A two-wheel-drive toy rests its front on a small swivelling caster, and this piece holds the roller. The swivel is an upright steel pin with a 3 mm shank, which is pressed in from above and stops on its 4 mm shoulder; the face that it turns under is 10.25 mm above the floor. The roller is 9.5 mm in diameter and 4.6 wide, and turns on a level steel pin of 2 x 10 mm. Everything within 17 mm of the swivel axis is free below that face. The load is at most the toy's weight, 7 N, from any direction as the toy spins and reverses on dusty indoor floors. 50,000 are needed a year.

The roller must trail behind the swivel so that the caster turns by itself, and the fork must swing right round without touching anything. I set the trail at 7.5 mm. The roller's far edge is then 12.25 mm out, well inside 17. A shorter trail would move the roller's slot into the swivel bore: only 0.8 mm of plastic lies between them now.

Acetal suits it, because the top slides under the chassis without grease, and it grips pressed pins. The top is at 10.2 mm, just under the face above it. The swivel bore is 2.96 mm, in a roof 4 mm thick; below that the fork is hollowed out.

The roller's slot is 5.4 mm wide at the bottom and runs through from bottom to top, so it leaves the mould upward. The fork is 9.2 mm wide, with small bosses out to 10 mm that hold the roller pin right to its ends, in bores of 1.97. Those bores lie across the pull and need core pins or a drilling jig.

The part in build123d (millimetres):

```python
"""Caster fork. About its swivel, with the roller trailing toward +x."""

import math
from collections import namedtuple
from build123d import *

DRAFT = 0.8
PIN_PRESS = 1.97
POST_PRESS = 2.96
ROLLER_PIN = 10
CASTER_TRAIL = 7.5
ROLLER_D = 9.5
FORK_TOP = 10.2
SIDE, PLAN, FRONT = "y", "z", "x"  # (x, z) along y; (x, y) along z; (y, z) along x
Disc = namedtuple("Disc", "u v d")


def disc(at, d):
    return Disc(at[0], at[1], d)


def rect(u0, u1, v0, v1, r=0):
    return [(u0, v0, r), (u1, v0, r), (u1, v1, r), (u0, v1, r)]


def corners(outline):
    """Each corner with the directions of the edges before and after it, and its radius."""
    points = [Vector(*corner[:2]) for corner in outline]
    for k, (point, corner) in enumerate(zip(points, outline)):
        yield point, (point - points[k - 1]).normalized(), (points[(k + 1) % len(points)] - point).normalized(), corner[2] if len(corner) > 2 else 0


def inset(outline, by):
    if isinstance(outline, Disc):
        return outline._replace(d=outline.d - 2 * by)
    hand = math.copysign(1, sum(a[0] * b[1] - a[1] * b[0] for a, b in zip(outline, outline[1:] + outline[:1])))
    moved = []
    for point, before, after, r in corners(outline):
        point += Vector(0, 0, hand).cross(before + after) * by / (1 + before.dot(after))
        moved.append((point.X, point.Y, r and max(r - by * math.copysign(1, hand * before.cross(after).Z), 0.15)))
    return moved


def spot(view, u, v, level):
    return Vector({SIDE: (u, level, v), PLAN: (u, v, level), FRONT: (level, u, v)}[view])


def sketch(view, outline, level):
    """The outline as a closed wire of lines and arcs at that level."""
    if isinstance(outline, Disc):
        return Wire.make_circle(outline.d / 2, Plane(spot(view, outline.u, outline.v, level), z_dir=spot(view, 0, 0, 1)))
    runs = []
    for k, (point, before, after, r) in enumerate(corners(outline)):
        half = math.acos(max(-1, min(1, before.dot(after)))) / 2
        room = 0.49 * min(math.dist(outline[k][:2], outline[j % len(outline)][:2]) for j in (k - 1, k + 1))
        reach = min(r * math.tan(half), room)
        run = [point - before * reach, point + (after - before).normalized() * reach * math.tan(half / 2), point + after * reach] if r else [point]
        runs.append([spot(view, p.X, p.Y, level) for p in run])
    edges = []
    for run, following in zip(runs, runs[1:] + runs[:1]):
        edges += [Edge.make_three_point_arc(*run)] if len(run) == 3 else []
        edges.append(Edge.make_line(run[-1], following[0]))
    return Wire(edges)


def blend(view, *sections, smooth=False):
    """A loft through (level, outline) sections."""
    return Solid.make_loft([sketch(view, outline, level) for level, outline in sections], ruled=not smooth)


def prism(view, outline, start, end, by=None):
    """An extrusion from level start to level end, drawn in there by the draft or by a given amount."""
    by = abs(end - start) * math.tan(math.radians(DRAFT)) if by is None else by
    if by == 0:
        return Solid.extrude(Face(sketch(view, outline, start)), spot(view, 0, 0, end - start))
    if isinstance(outline, Disc):
        return Solid.make_cone(outline.d / 2, outline.d / 2 - by, abs(end - start), Plane(spot(view, outline.u, outline.v, start), z_dir=spot(view, 0, 0, end - start)))
    return blend(view, (start, outline), (end, inset(outline, by)))


def through(view, outline, half=120):
    """A profile that runs right across a piece."""
    return prism(view, outline, -2 * half, 2 * half, 0)


def pad(view, start, end, *outlines, by=None):
    add([prism(view, outline, start, end, by) for outline in outlines])


def pocket(view, start, end, *outlines, by=None):
    add([prism(view, outline, start, end, by) for outline in outlines], mode=Mode.SUBTRACT)


def holes(view, start, end, d, *points):
    pocket(view, start, end, *(disc(point, d) for point in points), by=0)


ORIGIN = (0, 0)

side = [(-4.8, 1.8, 2.5), (11.5, 1.8, 3), (11.5, 8.2, 3), (5, FORK_TOP), (-4.8, FORK_TOP, 1.5)]
with BuildPart() as fork:
    add(through(SIDE, side) & prism(PLAN, rect(-4.6, 13, -4.6, 4.6, 2), 1, 11))
    pad(SIDE, -ROLLER_PIN / 2, ROLLER_PIN / 2, disc((CASTER_TRAIL, ROLLER_D / 2), 4.4), by=0)  # bosses of the pin
    pocket(PLAN, 0, 12, rect(2.2, 15, -2.7, 2.7))
    pocket(PLAN, 0, 6.2, rect(-2.8, 3, -2.65, 2.65))
    holes(PLAN, 5, 11, POST_PRESS, ORIGIN)
    holes(SIDE, -5, 5, PIN_PRESS, (CASTER_TRAIL, ROLLER_D / 2))

result = fork.part
```
